A robot's foot pitches and rolls on two crossed pins, and this part joins them. Two go into each robot, 4,000 a year.

Take the pitch axis as datum. It runs sideways, between the cheeks of the shin's fork, which are 20 mm apart. The roll axis runs fore and aft, 17.5 mm below, between two lugs of the foot that are 24.2 mm apart. Both pins are 8 mm, hardened, and fixed in fork and lugs, so your part turns on them: -50 to +30 degrees in pitch, 15 each way in roll. Use HK0808 drawn-cup needle bearings, 12 mm outside and 8 mm long.

The load is up to 3 kN along the shin, either way. Stay within 14 mm above the pitch axis and 10 mm below the roll axis.

Thin drawn cups take their roundness from the bore, and there is little room for a wall round them. That calls for steel: 42CrMo4, milled and blackened.

Both bores are 11.98 mm, 0.02 tight on the cups, and each takes a bearing from either end. Each bearing then carries 3,000 / 2 = 1,500 N, and an HK0808 is rated at about 2,600 N at rest. That is 2,600 / 1,500 = 1.7 times the load, where makers ask for 3 with drawn cups, or 4,500 N: the HK0808 is too weak for 3 kN. It must give way to the HN0808, which fits the same bores and pins but is packed full of needles, about twice as many, for roughly 5,000 N. The model names the HN0808 beside its size, 12 mm outside and 8 mm long. See that its maker's table gives at least 4,500 N before you order. Each bore has a 0.3 mm lead-in at both mouths: with one mouth left plain, the cup that enters there would meet a sharp edge, which can shave or dent it.

The block is 19.8 mm wide and 24 mm long, which leaves 0.1 mm a side in fork and lugs, so it guides the foot without rubbing hard. Its top is rounded at 8.5 mm about the pitch axis. The wall beside that bore is 2.5 mm, so a pull of 3 kN gives 3,000 / (2 x 2.5 x 19.8) = 30 MPa. Between the bores 5.5 mm remain. The lower end stops 8.5 mm under the roll axis, clear of the foot.

The model, in FreeCAD:

```python
"""Ankle cross."""

import math
import FreeCAD as App
import Part
from FreeCAD import Vector

ANKLE_DROP = 17.5  # pitch pin to roll pin
LEAD_IN = 0.3
TIGHT = 0.02
X = Vector(1, 0, 0)
Y = Vector(0, 1, 0)
Z = Vector(0, 0, 1)


def polar(r, angle):
    return Vector(r * math.cos(math.radians(angle)), 0, r * math.sin(math.radians(angle)))


def outline(circles, y=0):
    """The taut line round some circles (x, z, radius), listed counterclockwise with x to the right and z up."""
    rim = [(Vector(x, y, z), r) for x, z, r in circles]
    pairs = list(zip(rim, rim[1:] + rim[:1]))
    normals = [math.degrees(math.atan2((b - a).z, (b - a).x) - math.acos((ra - rb) / (b - a).Length)) for (a, ra), (b, rb) in pairs]
    edges = []
    for ((a, ra), (b, rb)), n, following in zip(pairs, normals, normals[1:] + normals[:1]):
        sweep = (following - n) % 360
        edges.append(Part.LineSegment(a + polar(ra, n), b + polar(rb, n)).toShape())
        edges.append(Part.Arc(*(b + polar(rb, n + sweep * k / 2) for k in range(3))).toShape())
    return Part.Wire(edges)


def bore(at, way, d, half):
    """A through bore about its middle, with a lead-in at both mouths."""
    r = d / 2
    profile = [(0, -half), (r + LEAD_IN, -half), (r, LEAD_IN - half), (r, half - LEAD_IN), (r + LEAD_IN, half), (0, half), (0, -half)]
    section = Part.Face(Part.makePolygon([Vector(x, 0, z) for x, z in profile]))
    turned = section.revolve(Vector(0, 0, 0), Z, 360)
    return turned.transformed(App.Placement(at, App.Rotation(Z, way)).toMatrix())


FORK_GAP = 10
ANKLE_NEEDLE = (12, 8)  # HN0808 needle bearings: outside, long
CROSS_WIDTH, CROSS_LENGTH, CROSS_R = 2 * FORK_GAP - 0.2, 24, 8.5
CROSS_OUTLINE = [
    (0, 0, CROSS_R),
    (-(CROSS_LENGTH / 2 - 2), -(ANKLE_DROP - 7), 2),
    (-(CROSS_LENGTH / 2 - 2), -(ANKLE_DROP + 6.5), 2),
    (CROSS_LENGTH / 2 - 2, -(ANKLE_DROP + 6.5), 2),
    (CROSS_LENGTH / 2 - 2, -(ANKLE_DROP - 7), 2),
]

cross = Part.Face(outline(CROSS_OUTLINE, -CROSS_WIDTH / 2)).extrude(Y * CROSS_WIDTH)

d = ANKLE_NEEDLE[0] - TIGHT
for way, half, z in [(Y, CROSS_WIDTH / 2, 0), (X, CROSS_LENGTH / 2, -ANKLE_DROP)]:
    cross = cross.cut(bore(Vector(0, 0, z), way, d, half))

result = cross
Part.show(result)
```
